Join a lid to the base of a cardboard freezer box so that it swings from shut to 194.5°, where its front edge rests on the bench.

Take the top rear edge of the base as datum; the lid turns about a line 0.1 mm behind it.
- The base's rear wall drops 34.6 mm from it and has a flat face 127.8 mm wide, with an unvarnished area for glue.
- The lid's panel is 1.2 mm board, 132.4 mm wide. Shut, it lies on the rim with its rear edge 0.4 mm forward of the wall's face. Its top is bare until 0.1 mm paper is glued over it.
- No more than 0.2 mm may stand out behind the wall, because the box slides into a rack.
- The lid may be used to drag a frosted box out, with up to 5 N.
- The joint must flex at -80 °C. 100,000 a year.

With 0.2 mm of room behind the wall, a pin hinge is out. I use woven tape 0.1 mm thick, die-cut and glued, with one 18 mm leaf on the wall and one on top of the panel, under its paper.

Between the leaves the tape has to climb the panel's rear edge. If it rose upright, it would meet the wall at 180° of swing. I slope it forward by 15°, so at 194.5° it just comes to lie along the wall.

The upper leaf covers the panel's full 132.4 mm and has 17 mm mitres on its corners. The lower leaf is 120 mm wide, inside the wall's flat face. The smaller glued area is the upper one, 132.4 x 18 - 17² = 2,094 mm². A 5 N pull gives 0.002 MPa, in shear while the lid is shut. The bond at -80 °C still has to be tested.

The model, in CadQuery:

```python
"""Hinge. One leaf between the lid's board and its paper, one down the base's rear wall; the y axis is the crease,
on the tape's outer face, 0.1 mm behind the brief's datum"""

from math import radians, tan
import cadquery as cq

SIZE = 133  # cryobox footprint, for rack bays of 135 to 140
BOARD = 1.2  # white-lined chipboard
PAPER = 0.1  # each layer on the lid
HINGE = 0.1  # woven tape
HINGE_LENGTH = 120  # on the base; it covers the lid's whole rear edge
HINGE_LEAF = 18  # each glued lap
HINGE_MITRE = 17  # on the corners of the lid's leaf
HINGE_RAKE = 15  # degrees, across the lid's rear edge, so that the lid can lie back on the bench
HINGE_R = 2 * HINGE  # outside of its folds
HINGE_ROOM = 0.5  # behind the lid's board
LID_SIDE = SIZE / 2 - 3 * PAPER  # half the board's width; up to three layers of paper cover each side
HINGE_RISE = BOARD + HINGE / 2  # from the crease to the middle of the lid's leaf
HINGE_RUN = HINGE_RISE * tan(radians(HINGE_RAKE))


def at_folds(points):
    """Selector of the edges along y through two points of the section."""
    (x1, z1), (x2, z2) = points
    return cq.selectors.NearestToPointSelector((x1, 0, z1)) + cq.selectors.NearestToPointSelector((x2, 0, z2))


mid = HINGE / 2
low = mid * tan(radians(HINGE_RAKE / 2))
high = mid * tan(radians((90 - HINGE_RAKE) / 2))
end = mid + HINGE_RUN + HINGE_LEAF

# sharp corners of the two folds, outside and inside
outer = [(0, low), (mid + HINGE_RUN - high, HINGE_RISE + mid)]
inner = [(HINGE, -low), (mid + HINGE_RUN + high, HINGE_RISE - mid)]

hinge = (
    cq.Workplane("XZ")
    .polyline(
        [(0, -HINGE_LEAF), *outer, (end, HINGE_RISE + mid), (end, HINGE_RISE - mid), *reversed(inner), (HINGE, -HINGE_LEAF)]
    )
    .close()
    .extrude(LID_SIDE, both=True)
)
hinge = hinge.edges("|Y").edges(at_folds(outer)).fillet(HINGE_R)
hinge = hinge.edges("|Y").edges(at_folds(inner)).fillet(HINGE_R - HINGE)

notches = (
    cq.Workplane("XY", origin=(0, 0, -HINGE_LEAF))
    .pushPoints([(0, HINGE_LENGTH / 2), (0, -LID_SIDE)])
    .box(HINGE_ROOM, LID_SIDE - HINGE_LENGTH / 2, HINGE_LEAF + HINGE, centered=False)
)
hinge = hinge.cut(notches).edges("|Z").edges(">X").chamfer(HINGE_MITRE)

result = hinge
```
